Inside a robot's balancer, two nested compression springs push on a piston, and a rod pulls it against them. Measured forward from the piston's back: the springs' ends rest at 25 mm, and the rod's Ø45 shoulder at 35 mm. Behind that shoulder the rod is Ø24 and passes through, to an M24 nut over a 3 mm back plate of Ø186. The springs measure Ø180 outside by Ø142 inside, and Ø130 by Ø102; together they press with 2.9 to 14.8 kN. The can's bore is Ø190, and the piston must not touch it: a plastic guide ring, Ø180.2 inside, Ø189.4 outside and 14.8 mm long, goes round the piston against the back plate. We build 150 balancers a year.

I turn the piston from a sawn disc of C45; at this number a round part with no holes but its bore needs nothing else.

The rear 15 mm is Ø180 and carries the guide ring with 0.2 mm of end play. The back plate closes that seat, so the ring slips on whole and needs no slit. Ahead of it the piston is Ø187, which backs the outer spring's full width and stays 1.5 mm off the can.

A Ø99 boss, 10 mm high, centres the inner spring with 1.5 mm of play all round. It also carries the rod's shoulder and thickens the disc where it bends most. Across the middle, 14.8 kN × 57 mm / π is 268 N m; even 25 mm of thickness throughout would keep that below 20 MPa. The bore is 24.1 for the Ø24 rod.

The part in FreeCAD (millimetres):

```python
"""Piston."""

import FreeCAD as App
import Part
from FreeCAD import Vector

CAN_BORE = 190
PULL_THREAD = 24
PISTON_T = 25
INNER_SPRING_OUTER = 130
INNER_SPRING_WIRE = 14


def corners_of(section):
    """The (radius, z) points of a lathe section given as (diameter, z) or (diameter, z, chamfer)."""
    points, out = [Vector(c[0] / 2, 0, c[1]) for c in section], []
    for k, (at, corner) in enumerate(zip(points, section)):
        near = (points[k - 1], points[(k + 1) % len(points)])
        out += [at + (p - at).normalize() * corner[2] for p in near] if len(corner) > 2 else [at]
    return [(p.x, p.z) for p in out]


def turned(section):
    points = [Vector(r, 0, z) for r, z in corners_of(section)]
    face = Part.Face(Part.makePolygon(points + points[:1]))
    return face.revolve(Vector(0, 0, 0), Vector(0, 0, 1), 360)


PISTON = [(PULL_THREAD + 0.1, 0, 1), (CAN_BORE - 10, 0, 1), (CAN_BORE - 10, 15), (CAN_BORE - 3, 15), (CAN_BORE - 3, PISTON_T, 1), (INNER_SPRING_OUTER - 2 * INNER_SPRING_WIRE - 3, PISTON_T),
          (INNER_SPRING_OUTER - 2 * INNER_SPRING_WIRE - 3, PISTON_T + 10, 2), (PULL_THREAD + 0.1, PISTON_T + 10, 1)]


def make_piston():
    return turned(PISTON)


result = make_piston()
Part.show(result)
```
